Leads run through the hollow shaft of a robot joint and twist as it turns. At one end something must anchor them, so that the twist stays in the shaft and no pull reaches the plugs. It sits in a smooth 22 mm bore with 7 mm of free depth. Once it is in, a circuit board with a 14 mm hole for the leads is fixed 2 mm in front of the bore with two M2 screws.

Seen along the bore's axis, three 2.6 mm power cores lie side by side at 2.8 mm pitch, 2.5 mm below centre. A 3 mm control lead lies 2.5 mm left and 2.5 mm up, and two 1.6 mm sensor leads lie side by side at 1.8 mm pitch, square to the radius, about a point 2.5 mm right and 2.5 mm up. All arrive with plugs fitted, the largest 11.5 mm wide, and must come out again for service without tools. Allow for 1,200 a year.

The plugs are already on, so nothing can be threaded through a closed hole. The grip is a silicone disc with three openings, each slit to the edge: it is opened round the leads and then pushed into the bore.

At Ø22.4 the disc is 0.4 mm larger than its bore. Pushing it in narrows the slits and presses the rubber onto the leads, and friction alone holds it. Each opening is also 0.2 mm narrower than its lead. The power cores share one slot and the two sensor leads another, which leaves about 2.4 mm of rubber between power slot and control hole.

It is 4 mm thick, so it fits the free depth with room for a finger to start it. Having the same outline all through, it is cut from sheet by water jet and needs no mould. A steel-rule die would not do: its rules are about 0.7 mm thick, and the 0.8 mm slits and the 1.4 mm sensor slot are far narrower than the sheet is thick.

For service the circuit board in front of the bore must come off first, and its two M2 screws take a key. So the leads do not come out without tools, and that need is missed. The board's hole must grow from 14 to 24 mm: the 22.4 mm disc then comes out past the board by hand. The screws lie 15 mm off centre, so 1.9 mm of board is left between the hole and their 2.2 mm holes. The circuit must then fit on a ring 9 mm wide, as the board is 42 mm across.

The model, in build123d:

```python
"""Large cable grip. Is opened at its slits round the finished leads, and pushed into the torque sensor's bore: the twist stays in the shaft, and no pull reaches a plug."""

import math
from typing import NamedTuple
from build123d import *

SLIP = 0.03
TIGHT = 0.01  # on the diameter of a k5 bearing seat or gear pilot, or of an m6 pin; off the bore that a bearing is pressed into
LEAD = 0.5  # lead-in chamfer
CLIP_GROOVE = 1.25
CLIP_LAND = 1.5


def polar(r, angle, centre=(0, 0)):
    return centre[0] + r * math.cos(math.radians(angle)), centre[1] + r * math.sin(math.radians(angle))


class Plug(NamedTuple):
    """The sizes of a socket with its plug in. It lies flat on its board, and the wires leave along x."""
    piece: str
    long: float
    wide: float
    high: float
    rows: int  # of three pins
    pitch: float
    hole: float


CONTROL_PLUG = Plug("Control socket", 12, 7, 5, 2, 2, 0.8)


class Large:
    """Base, shoulder and elbow."""
    name, gear_size = "Large", 25
    rim_r, band_w, socket_d, throat_d, clock_r = 58, 13, 100, 84, 46.5
    radial_n, radial_m, radial_l = 12, 4, 12
    sensor_hub_d, sensor_rim_d, spoke_w, slit_w, slit_l, window_r = 56, 82, 13, 4, 9, 3.5
    hub_n, hub_m, hub_l, hub_pcd, hub_start, dowel_angle, pilot_d = 8, 5, 16, 44, 22.5, 0, 22
    flange_d, flange_t, seal_d, seal_w = 90, 10, 112, 8
    gear_d, race_d, spline_d, cup_d, spline_t, race_t, brim_t = 110, 88, 85, 62, 10, 22, 3
    gear_n, gear_m, gear_pcd, gear_l, out_n, out_pcd, out_l = 12, 4, 102, 40, 16, 77, 25
    motor_d, nose_d, ledge_t, room_d, mouth_d = 92, 44, 11, 111, 113
    stator_d, stator_bore, stack, rotor_bore = 76, 46, 26, 30
    bearing, bearing_bore, bearing_d, bearing_w, inner_ring_d, web_d, shield_t = "6805", 25, 37, 7, 28.8, 30.5, 8
    lip_d, lip_w, tip_d, tip_seal_d, tip_seal_w = 32, 4, 22, 28, 4
    shaft_bore, cam_seat, brake_seat, ring_seat, flat = 19, 24, 24, 22, 0.8
    tube_d, tube_wall, tube_seat, tube_bearing, tube_bearing_d, tang_angle = 18, 1.5, 17, "6703", 23, 45
    brake_d, brake_t, brake_pcd, brake_start, brake_l = 70, 18, 63, 0, 25
    ring_d, motor_ring_d, carrier_bore = 44, 60, 74
    pillars = ((17, 24), (-22, 32), (-22, -32), (17, -24))
    board_d, board_flat, board_hole, cap_post, lead_y, lead_way = 88, 41, 18, 6, 42, 18
    core_d, motor_lead_d, lane, leg_l, heat_pad, heat_pad_y = 2.6, 2.2, 2.5, 40, (22, 26), 24
    power_plug = Plug("Power socket", 17, 12.5, 5.5, 1, 4, 2.2)
    plugs = {"power tube": (0, -37, 90), "power branch": (26, 0, 0), "motor": (0, 21, 90), "control tube": (-29, 2, 0), "control branch": (29, -12, 0),
             "brake": (15, 34, 66), "encoder": (-19, -15, 0), "torque": (15, 11, 36), "extra": (-14, 13, 135), "thermistor": (-14, 37, 90),
             "power wrist": (-14, -27, 65)}  # x, y, heading
    motor = "frameless servo motor 76 x 26, 48 V 630 W, 2.0 Nm at 12 A, 3.0 Nm at 18 A, thermistor in the winding"
    gear_rating = "140 Nm mean, 204 Nm repeated, 369 Nm momentary"
    brake = "spring-applied brake 70 x 18, 48 V 9 W, 2 Nm"
    grams = {"stator": 470, "rotor": 130, "wave generator": 130, "flexspline": 120, "circular spline": 185,
             "output bearing inner": 405, "output bearing outer": 475, "brake": 370, "brake disc": 30, "motor": 32, "output": 17, "seal": 48}


class Small:
    """The three wrist axes."""
    name, gear_size = "Small", 17
    rim_r, band_w, socket_d, throat_d, clock_r = 43, 10, 72, 58, 33
    radial_n, radial_m, radial_l = 8, 3, 10
    sensor_hub_d, sensor_rim_d, spoke_w, slit_w, slit_l, window_r = 41, 59, 8, 2.5, 6.5, 2.5
    hub_n, hub_m, hub_l, hub_pcd, hub_start, dowel_angle, pilot_d = 6, 4, 12, 31, 0, 30, 16
    flange_d, flange_t, seal_d, seal_w = 65, 8, 82, 7
    gear_d, race_d, spline_d, cup_d, spline_t, race_t, brim_t = 80, 63, 60, 43, 6.5, 17.5, 2.5
    gear_n, gear_m, gear_pcd, gear_l, out_n, out_pcd, out_l = 12, 3, 74, 30, 16, 54, 16
    motor_d, nose_d, ledge_t, room_d, mouth_d = 65, 33, 9, 80, 82
    stator_d, stator_bore, stack, rotor_bore = 50, 32, 14, 24
    bearing, bearing_bore, bearing_d, bearing_w, inner_ring_d, web_d, shield_t = "6704", 20, 27, 4, 22.8, 24.5, 7
    lip_d, lip_w, tip_d, tip_seal_d, tip_seal_w = 26, 4, 17, 23, 3
    shaft_bore, cam_seat, brake_seat, ring_seat, flat = 14, 19, 19, 17, 0.6
    tube_d, tube_wall, tube_seat, tube_bearing, tube_bearing_d, tang_angle = 13, 1.5, 12, "6701", 18, 160
    brake_d, brake_t, brake_pcd, brake_start, brake_l = 50, 14, 42, 60, 20
    ring_d, motor_ring_d, carrier_bore = 30, 46, 51
    pillars = ((14, 18), (-21, 26), (-21, -26), (14, -18))
    board_d, board_flat, board_hole, cap_post, lead_y, lead_way = 67, 28, 13, 10, 31, 14
    core_d, motor_lead_d, lane, leg_l, heat_pad, heat_pad_y = 1.8, 1.5, 1.8, 35, (15, 19), 18
    power_plug = Plug("Small power socket", 13, 8.2, 4, 1, 2.7, 1.3)
    plugs = {"power tube": (0, -28, 90), "power branch": (18.5, 0, 0), "motor": (0, 16, 90), "control tube": (-28, 1.5, 0), "control branch": (15.5, -9.5, 0),
             "brake": (14.5, 26, 60), "encoder": (-14, -11, 0), "torque": (13, 9.5, 90), "extra": (-14, 13, 135), "thermistor": (-12, 28, 90)}
    motor = "frameless servo motor 50 x 14, 48 V 170 W, 0.44 Nm at 4 A, 0.88 Nm at 8 A, thermistor in the winding"
    gear_rating = "51 Nm mean, 70 Nm repeated, 143 Nm momentary"
    brake = "spring-applied brake 50 x 14, 48 V 5 W, 0.5 Nm"
    grams = {"stator": 145, "rotor": 36, "wave generator": 46, "flexspline": 50, "circular spline": 65,
             "output bearing inner": 194, "output bearing outer": 240, "brake": 140, "brake disc": 12, "motor": 21, "output": 8, "seal": 27}


GRIP_T, GRIP_SQUEEZE, GRIP_SLIT = 4, 0.2, 0.8  # the rubber grip that anchors the leads at a collar
MOTOR_FLANGE_T = 5
WINDING = 4.5
SHIELD_PILOT = 1.5
WEB_T = 2.5
SHIELD_ANGLES = (60, 120, 240, 300)
CARRIER_T = 5
CARRIER_RELIEF = 1
LEG_ANGLES = (30, 150, 210, 330)
BOARD_T = 1.6
BOARD_LIFT = 3
RING_T = 5
RING_GAP = 1.5
RING_PLAY = 1
CONTROL_D = 3
SIGNAL_D = 1.6
for m in (Large, Small):  # where each part begins along the axis
    m.sensor_z = -m.band_w
    m.radial_z = m.band_w / 2  # above the socket's floor
    m.tip_z = m.flange_t - m.tip_seal_w - 2
    m.cam_z = m.flange_t + 1
    m.race_z = m.flange_t + m.spline_t
    m.brim_z = m.race_z + m.race_t
    m.motor_z = m.brim_z + m.brim_t
    m.ledge_z = m.motor_z + MOTOR_FLANGE_T
    m.wall_z = m.ledge_z + 1
    m.front_z = m.wall_z - CLIP_LAND - CLIP_GROOVE - m.bearing_w
    m.nose_z = m.front_z - WEB_T - m.lip_w - LEAD
    m.stack_z = m.wall_z + WINDING + 1.5
    m.rear_z = m.stack_z + m.stack + WINDING + 1
    m.shield_z = m.rear_z + SHIELD_PILOT
    m.brake_z = m.shield_z + m.shield_t
    m.carrier_z = m.brake_z - SHIELD_PILOT
    m.hub_z = m.brake_z + m.brake_t + 0.5
    m.shaft_end = m.hub_z + RING_T
    m.ring_z = m.shaft_end + RING_PLAY
    m.encoder_z = m.ring_z + RING_T + RING_GAP
    m.deck_z = m.encoder_z + BOARD_T + CARRIER_RELIEF
    m.tube_end = m.deck_z + CARRIER_T
    m.board_z = m.tube_end + BOARD_LIFT
    m.boss_z = m.board_z + BOARD_T + m.cap_post
    m.spline_seat = m.spline_d + TIGHT + SLIP  # the output flange slips onto the bought spline, so no press bears on the rollers
    m.ledge_d, m.shield_r, m.lead_r = m.motor_d + 1, (m.stator_d + m.motor_d) / 4, m.stator_d / 2 + 2
    m.shield_screws, m.legs, m.ears = ([polar(m.shield_r, a) for a in angles] for angles in (SHIELD_ANGLES, LEG_ANGLES, (0, 180)))
    m.flat_plugs = {name: CONTROL_PLUG if name.startswith("control") else m.power_plug for name in m.plugs if name.startswith(("control", "power", "motor"))}
    m.torque_lanes = [polar(side * (SIGNAL_D + 0.2) / 2, 135, (m.lane, m.lane)) for side in (1, -1)]
Large.flat_plugs["power wrist"] = Small.power_plug  # the wrist's thin lead fits this fused socket only


def bearing_of(point):
    return math.degrees(math.atan2(point[1], point[0]))


m = Large

r, power, control, torque = m.pilot_d / 2 + GRIP_SQUEEZE, (0, -m.lane), (-m.lane, m.lane), (m.lane, m.lane)
with BuildPart() as grip:
    with BuildSketch():
        Circle(r)
        with Locations(power):
            SlotCenterToCenter(2 * (m.core_d + 0.2), m.core_d - GRIP_SQUEEZE, mode=Mode.SUBTRACT)
        with Locations(control):
            Circle((CONTROL_D - GRIP_SQUEEZE) / 2, mode=Mode.SUBTRACT)
        SlotCenterPoint(torque, m.torque_lanes[0], SIGNAL_D - GRIP_SQUEEZE, mode=Mode.SUBTRACT)
        for at in (power, control, torque):
            with Locations(Pos(*at) * Rot(0, 0, bearing_of(at))):
                Rectangle(r, GRIP_SLIT, align=(Align.MIN, Align.CENTER), mode=Mode.SUBTRACT)
    extrude(amount=GRIP_T)

result = grip.part
```
